- Outer half of the cover over a robot's knee; it turns with the shin.
- Datum: knee axis (y); x along the shin; y = 0 in the leg's middle plane.
- Shin bracket: M3 threads at x, z = (38, 12) and (62, -12), on a face at y = 10. Its rim reaches y = 22.
- Shin collar: 80 mm across, axis at y = -15, from x = 94 on.
- The cover's other half meets this one at y = -15.
- The thigh's drum, 75 mm in radius, ends at y = -12. Beyond that plane the thigh's covers leave 83.5 mm of radius free; toward the shin there is more room. The thigh's knee bracket runs out under this cover's rim and reaches y = -10.
- A 3 mm sensor lead leaves the cover and comes back in, through two grommets for 12 mm holes.
- Only knocks and splashes load it.
- 30 a year.

Thirty double-curved covers a year don't repay a mould, so this one is sintered in nylon powder with a 1.3 mm wall.

A drum of 82 mm radius covers the joint, 1.5 mm inside the thigh's clearance, and starts 3 mm from the thigh's own drum, which leaves 1 mm to the thigh's bracket. From it a smooth neck runs down over the collar, with 0.2 mm of play round it. The edge stops 0.2 mm short of the parting plane, so that the halves don't bind.

The drum's face lies at y = 70, far outside the bracket. Two 7 mm wells therefore lead down to the bracket's face, where short M3 screws clamp the wells' 1.3 mm floors and not a long, soft boss. Two 12 mm holes in the face take the grommets, and five 4 mm holes in the rim are vents.

CAD program (CadQuery, mm):

```python
"""Shin cap."""

import math
import cadquery as cq

SHIN_Y = -15
COLLAR_D = 80
ARM_T = 8
SHIN_FACE = 94
KNEE_OUT = 2
SHELL_T = 1.3
SHELL_GAP = 1.5
KNEE_DRUM_R = 76
KNEE_SEAM = -12
SHIN_DRUM_R = 82
KNEE_LEFT = 70
SHIN_CAP_SCREWS = ((38, 12), (62, -12))
SHIN_PLUGS, SHIN_VENTS = ((-26, -48), (30, -24)), ((133, 34), (121, 50), (131, 60), (94, 60), (57, 60))  # (x, z) on the cap's face; (angle, y) on its rim
SHIN_NECK = ((35, -54, 50, -54, 54, 2.8), (62, -58, 44, -50, 50, 2.7), (86, -60, 35, -46, 46, 2.4), (107, -58.5, 28.5, -43.5, 43.5, 2))
PORT_D = 12
THREAD = {3: (0.5, 3.4)}


def sideways(r, angle, y=0.0):
    """A point of a leg's side view, at an angle from x toward z."""
    return (r * math.cos(math.radians(angle)), y, r * math.sin(math.radians(angle)))


def across(r, y0, y1, points=((0, 0),)):
    """Discs of a side view (x, z) extruded across the leg from y0 to y1."""
    return cq.Workplane("XZ", origin=(0, y0, 0)).pushPoints(points).circle(r).extrude(y0 - y1)


def neck(rows, wall=0, past=(0, 0)):
    """A smooth body along x through sections, or the room inside its wall; past is how far it runs beyond its first and last section, or stops short if negative."""
    angles = [math.radians(-78.75 + 360 * k / 16) for k in range(16)]
    sections = []
    for k, (x, y0, y1, z0, z1, fullness) in enumerate(rows):
        x += past[1] if k == len(rows) - 1 else -past[0] if k == 0 else 0
        bulge = lambda v: math.copysign(abs(v) ** (2 / fullness), v)
        ring = [
            cq.Vector(
                x,
                (y0 + y1) / 2 + ((y1 - y0) / 2 - wall) * bulge(math.cos(a)),
                (z0 + z1) / 2 + ((z1 - z0) / 2 - wall) * bulge(math.sin(a)),
            )
            for a in angles
        ]
        edge = cq.Edge.makeSpline(ring, periodic=True, parameters=list(range(17)))
        sections.append(cq.Wire.assembleEdges([edge]))
    return cq.Workplane(obj=cq.Solid.makeLoft(sections))


def shin_skin(w):
    """The shin's drum and neck."""
    drum = across(SHIN_DRUM_R - w, KNEE_SEAM + 3 - w, KNEE_LEFT - w).faces(">Y").edges().fillet(18 - w)
    return drum.union(neck(SHIN_NECK, w, (0, -w)))


# A shell, with a boss and a sunk M3 screw hole from each seat to its skin
seat_y = KNEE_OUT + ARM_T
bosses = across(5.25, seat_y, seat_y + 70, SHIN_CAP_SCREWS)
cap = (
    shin_skin(0)
    .cut(shin_skin(SHELL_T).cut(bosses))
    .cut(across(7 / 2, seat_y + SHELL_T, seat_y + SHELL_T + 70, SHIN_CAP_SCREWS))
    .cut(across(THREAD[3][1] / 2, seat_y, seat_y + SHELL_T, SHIN_CAP_SCREWS))
)

# The parting plane, the knee's drum and the collar
parting = SHIN_Y + 0.2
collar = cq.Workplane("YZ", origin=(SHIN_FACE - 1, SHIN_Y, 0)).circle((COLLAR_D + 0.4) / 2).extrude(40)
cap = (
    cap.cut(across(400, parting - 300, parting))
    .cut(across(KNEE_DRUM_R + SHELL_GAP, -100, KNEE_SEAM + 3))
    .cut(collar)
)

# Plug ports in the face and vents in the rim
cap = cap.cut(across(PORT_D / 2, KNEE_LEFT - 3, KNEE_LEFT + 1, SHIN_PLUGS))
for a, y in SHIN_VENTS:
    plane = cq.Plane(origin=sideways(SHIN_DRUM_R + 1, a, y), xDir=(0, 1, 0), normal=sideways(-1, a))
    cap = cap.cut(cq.Workplane(plane).circle(4 / 2).extrude(6 + 1))

result = cq.Workplane(obj=max(cap.solids().vals(), key=lambda s: s.Volume()))
```
